- We need 100 a year of the removable side of a robot wrist. It carries one wrist bearing and covers two moving links.
- Datum: wrist centre, y along the bend axis, z toward the hand.
- Fork: flat joint at y −30.5. M3 threads at x ±8, z −115.8 and x ±21.5, z −108; 4 mm pins at x ±15, z −114.5, standing 4 proud.
- Bearing: 19 mm outside, 5 wide, from y −37 to −42. It takes 710 N along z when the drive stalls.
- Links: 11 mm eyes on 22 mm radius about z −80 and z 0, between y −30.7 and −34. Between the eyes they are 8 mm wide and bow 11.5 mm outward, as far as x ±37.5. Their 7.6 mm screw heads reach y −36.2.
- Below z −123 a forearm turns; its stop lug rises 2.2 mm above that plane at 32.5 to 35 mm radius.
- The hand's flange swings past 46 mm from the x axis.

This piece comes off first when the links need service, so it is a lid held by four screws. It also carries the bearing, so it can't be a thin one. I print it in PETG on its outer face; the layers then run along the cheek.

Inside, a recess 4.2 mm deep clears the links. Where the screw heads travel it goes down to y −37, and round the crank its edge slopes to follow the heads. That leaves a cheek 7.5 mm thick at the bearing, whose bored seat sees 710 / (19 × 4.5) = 8 MPa behind its lead-in.

The two pins take the 710 N at the joint. With about 3.1 mm of full contact each, that is 355 / (4 × 3.1) = 29 MPa, before counting the screws' friction. If the forearm roll stalls instead, about 150 N can act sideways on the bearing, 114 mm above the pins, and load them harder still: 150 × 114 / 30 = 570 N along z on each and 75 N across, together 575 N, so 575 / (4 × 3.1) = 46 MPa. PETG yields at about 50, and at less when warm, so without the screws' friction the holes have next to nothing in hand. This case decides. To be tested, warm.

The tip is cut back to 45.6 mm from the x axis for the hand's flange. A groove under the foot lets the forearm's lug pass.

CAD program (build123d, mm):

```python
"""Wrist cover. The origin here lies 235 mm below the brief's datum: the wrist centre is at z 235. J5 is the forearm roll, J6 the drive of the bend."""

import math
from build123d import *

FOREARM = 235
CLEAR = {2: 2.4, 3: 3.4, 4: 4.5}  # clearance holes
SINK_D = 6.9  # 90 degree countersink for ISO 10642 M3
LEAD_IN = 0.5
SEAT_TIGHT = 0.08
DOWEL_D = 4
DOWEL_TIGHT = 0.03
ROLL_OD = 65
SLEEVE_D = 70
SLEEVE_TOP = 19
HUB_TOP = 19.5
PAD_D = 54
SEAM = 0.5
STOP_PLAY = 0.4
RIM_LUG_H = {"base turn": 3.8, "forearm roll": 3.2}  # heights of two joints' stop lugs above their housings' rims; the forearm roll's passes under this part
GROOVE_MOUTH = 25  # half the angle of a groove's opening to the side; this part's groove has none
J5_Z = 92
FOREARM_TOP = J5_Z + HUB_TOP + SEAM
WRIST_FOOT = FOREARM_TOP + SEAM
J6_Z = 155
WRIST_Y = 44.5
WRIST_GAP = 37
WRIST_SPLIT = -30.5
WRIST_TURNED = [(38.6, WRIST_FOOT), (42.5, 135), (46, 152), (57, 192), (57, 265)]
COVER_FRONT = [(21.5, 110), (28.4, 135), (33.4, 152), (39, 173), (38, 190), (28.5, 213), (28.5, 259, 24)]  # along the seam it ends in a land of 1
COVER_SCREWS, COVER_DOWEL, COVER_DOWEL_IN = [(8, 119.2), (21.5, 127)], (15, 120.5), (6, 4)  # x, z, mirrored; a dowel's length in fork and cover
PIN_OD = 19
PIN_W = 5
PIN_RELIEF_D = 17
CRANK_R = 22
LINK_EYE = 11
LINK_T = 3
FLANGE_Z = (46, 52)
CUT, KEEP = Mode.SUBTRACT, Mode.INTERSECT
HERE = Location()
OVER = Rot(180, 0, 0)
BACK_Y = Rot(90, 0, 0)
FAR = 80


def listed(things):
    return things if isinstance(things, list) else [things]


def mirrored(half):
    return half + [(-p[0], *p[1:]) for p in reversed(half)]


def outline(plane, corners):
    """A sketch through corners (u, v) or (u, v, radius)."""
    with BuildSketch(plane) as sketch:
        Polygon(*[c[:2] for c in corners], align=None)
        for c in corners:
            if len(c) > 2:
                fillet(vertices().sort_by_distance(c[:2])[0], c[2])
    return sketch.sketch


def prism(plane, corners, start, end, mode=Mode.ADD):
    extrude(outline(plane.offset(start), corners), end - start, dir=plane.z_dir, mode=mode)


def turned(profile, place=HERE, mode=Mode.ADD):
    """Revolves (r, z) corners about the place's z axis; the profile is closed along that axis."""
    corners = [(0, profile[0][1]), *profile, (0, profile[-1][1])]
    revolve(outline(Plane(place * Plane.XZ.location), corners), Axis(place.position, Plane(place).z_dir), mode=mode)


def sector(place, r, z, angles, mode=Mode.ADD):
    """Part of a ring about the place's z axis."""
    section = outline(Plane(place * Rot(0, 0, angles[0]) * Plane.XZ.location), [(r[0], z[0]), (r[1], z[0]), (r[1], z[1]), (r[0], z[1])])
    revolve(section, Axis(place.position, Plane(place).z_dir), angles[1] - angles[0], mode=mode)


def rod(places, d, start, end, mode=Mode.ADD):
    with Locations(*[p * Pos(0, 0, (start + end) / 2) for p in listed(places)]):
        Cylinder(d / 2, abs(end - start), mode=mode)


def seat(place, d, floor, mouth):
    """A bore from its floor to its mouth, with a lead-in."""
    out = math.copysign(1, mouth - floor)
    turned([(d / 2, floor), (d / 2, mouth - out * LEAD_IN), (d / 2 + LEAD_IN, mouth), (d / 2 + LEAD_IN, mouth + out * 0.1)], place, CUT)


def countersunk(places, grip, reach=0.5):
    for place in listed(places):
        turned([(CLEAR[3] / 2, -grip), (CLEAR[3] / 2, (CLEAR[3] - SINK_D) / 2 - 0.1), (SINK_D / 2, -0.1), (SINK_D / 2, reach)], place, CUT)


def dowel_holes(places, depth):
    """In plastic, from these places down."""
    for place in places:
        seat(place, DOWEL_D - DOWEL_TIGHT, -depth, 0)


J5_AT = Pos(0, 0, J5_Z) * Rot(0, 0, -90)
WRIST_AT = Pos(0, 0, FOREARM)
COVER_AT = [Pos(x, WRIST_SPLIT - 3, z) * BACK_Y for x, z in mirrored(COVER_SCREWS)]
COVER_DOWELS = [Pos(x, WRIST_SPLIT, z) * BACK_Y for x, z in mirrored([COVER_DOWEL])]


def stop_groove(joint, drive, inside=ROLL_OD / 2, open_at=()):
    """The way of a stop lug under a link. open_at, not used here, opens it to the side."""
    z = HUB_TOP, SLEEVE_TOP + RIM_LUG_H[joint] + STOP_PLAY
    sector(drive, (inside, SLEEVE_D / 2 + STOP_PLAY), z, (0, 360), CUT)
    for angle in open_at:
        sector(drive, (inside, FAR), z, (angle - GROOVE_MOUTH, angle + GROOVE_MOUTH), CUT)


def wrist_skin(front, y):
    turned(WRIST_TURNED)
    prism(Plane.XZ, mirrored(front), -y[1], -y[0], KEEP)
    with BuildSketch(Plane.YZ.offset(-FAR)) as swept:  # the cheeks' tips are thinned for the flange to pass
        with Locations((0, FOREARM)):
            Rectangle(2 * FAR, FAR, align=(Align.CENTER, Align.MIN))
            Circle(FLANGE_Z[0] - 0.4, mode=CUT)
    extrude(swept.sketch, 2 * FAR, mode=CUT)


def pin_seat(side, d):
    seat(WRIST_AT * side, d - SEAT_TIGHT, WRIST_GAP + PIN_W, WRIST_GAP)
    rod(WRIST_AT * side, PIN_RELIEF_D, WRIST_GAP, WRIST_GAP + PIN_W + 0.6, CUT)


r = CRANK_R + LINK_EYE / 2 + 0.8
with BuildPart() as cover:
    wrist_skin(COVER_FRONT, (-WRIST_Y, WRIST_SPLIT))
    with BuildSketch(Plane.XZ.offset(-WRIST_SPLIT)):  # room for the links
        Polygon(*mirrored([(r - 3, J6_Z - 12), (r + 0.5, J6_Z - 3), (44, J6_Z - 3), (44, FOREARM + FAR)]), align=None)
        with Locations((0, J6_Z)):
            Circle(r)
    extrude(amount=LINK_T + 1.2, mode=CUT)
    with BuildSketch(Plane.XZ.offset(-WRIST_SPLIT)):  # and for their screws' heads; the rim ends in a land
        Polygon(*mirrored([(CRANK_R, J6_Z), (CRANK_R, J6_Z + 24), (40, J6_Z + 24), (r + 0.5, J6_Z - 3), (44, J6_Z - 3), (44, FOREARM + FAR)]), align=None)
    extrude(amount=WRIST_GAP + WRIST_SPLIT, mode=CUT)
    turned([(r - 1.5, WRIST_GAP - 2.8), (r - 4.3, WRIST_GAP)], Pos(0, 0, J6_Z) * BACK_Y, CUT)
    countersunk(COVER_AT, 3, 12)
    dowel_holes([p * OVER for p in COVER_DOWELS], COVER_DOWEL_IN[1] + SEAM)
    pin_seat(BACK_Y, PIN_OD)
    stop_groove("forearm roll", J5_AT, PAD_D / 2)

result = cover.part
```
